On a tracked slope mower, each track's beam hangs outboard of the main frame. This part is the rear one of the two links between them.

- It joins the vertical outer side of a frame rail, 40 mm high, to the flat top of a beam, 50 mm wide: a 40 mm tube between two 5 mm plates, flush with its top.
- Datum is the middle of the rail's side. The middle of the beam's top lies 90 mm outward and 83 mm down.
- The ground is 187 mm below the beam's top.
- Worst case, on a 45° cross slope: 1.4 kN upward at the beam's centre line, and 1.4 kN inward at ground level.
- Both neighbours are weldable steel.
- Mud, wet grass and stones reach it.
- 400 are needed a year.

The side force at ground level governs: 1.4 kN × 187 mm = 262 N m where the link meets the beam. A box tube of 30 × 40 × 3 mm, with its 30 mm side in the plane of bending, has a section modulus of about 3200 mm³. That gives 82 MPa, which S235 bears with room for shocks.

The straight line between the two faces is 122.4 mm long and slopes 42.7°. Each end is mitred to lie flat on its face, one vertical and one horizontal, so both can be welded without packing.

The slanted cuts lengthen the 30 mm side to 41 mm on the rail, close to its height, and 44 mm on the beam, which leaves 3 mm a side for the weld. A 40 mm side would spread to 54 and 59 mm and hang over the edges. Sawn tube needs no tooling. It is powder-coated after welding.

CAD program (FreeCAD, mm):

```python
"""Post."""

import FreeCAD as App
import Part
from FreeCAD import Vector
from math import atan2, degrees, hypot, radians, tan

TRACK_Y = 510
TUBE = 40
BEAM_Z = 82
BEAM_H = 65
SPRING_Z = BEAM_Z + BEAM_H + TUBE / 2
BEAM_TOP = SPRING_Z + TUBE / 2
THICK_WALL = 3
RAIL_Y = 400
RAIL_Z = 270
POST_T = 30
POST_RUN, POST_DROP = TRACK_Y - RAIL_Y - TUBE / 2, RAIL_Z - BEAM_TOP
REAR_POST = hypot(POST_RUN, POST_DROP), degrees(atan2(POST_DROP, POST_RUN))  # length, slope


def rounded_rectangle(w, h, r):
    x, y = w / 2 - r, h / 2 - r
    centres = [Vector(x, y, 0), Vector(-x, y, 0), Vector(-x, -y, 0), Vector(x, -y, 0)]
    arcs = [Part.makeCircle(r, c, Vector(0, 0, 1), 90 * i, 90 * i + 90) for i, c in enumerate(centres)]
    edges = []
    for arc, following in zip(arcs, arcs[1:] + arcs[:1]):
        edges += [arc, Part.makeLine(arc.Vertexes[-1].Point, following.Vertexes[0].Point)]
    return Part.Wire(edges)


def box_section(w, h, wall):
    outer = rounded_rectangle(w, h, 1.5 * wall)
    inner = rounded_rectangle(w - 2 * wall, h - 2 * wall, 0.5 * wall)
    return Part.makeFace([outer, inner], "Part::FaceMakerBullseye")


def post(section, length, slope):
    """Mitred to stand against the rail's side and on the beam's top. The origin is the middle of the rail's side; Z runs along the post, down and outward to the beam."""
    tube = section.translated(Vector(0, 0, -TUBE)).extrude(Vector(0, 0, length + 2 * TUBE))
    x = POST_T  # well outside the tube
    rise = tan(radians(slope))
    side = Part.makePolygon([
        Vector(-x, -TUBE, -x * rise),
        Vector(x, -TUBE, x * rise),
        Vector(x, -TUBE, length - x / rise),
        Vector(-x, -TUBE, length + x / rise),
        Vector(-x, -TUBE, -x * rise),
    ])
    return tube.common(Part.Face(side).extrude(Vector(0, 2 * TUBE, 0)))


result = post(box_section(POST_T, TUBE, THICK_WALL), *REAR_POST)
Part.show(result)
```
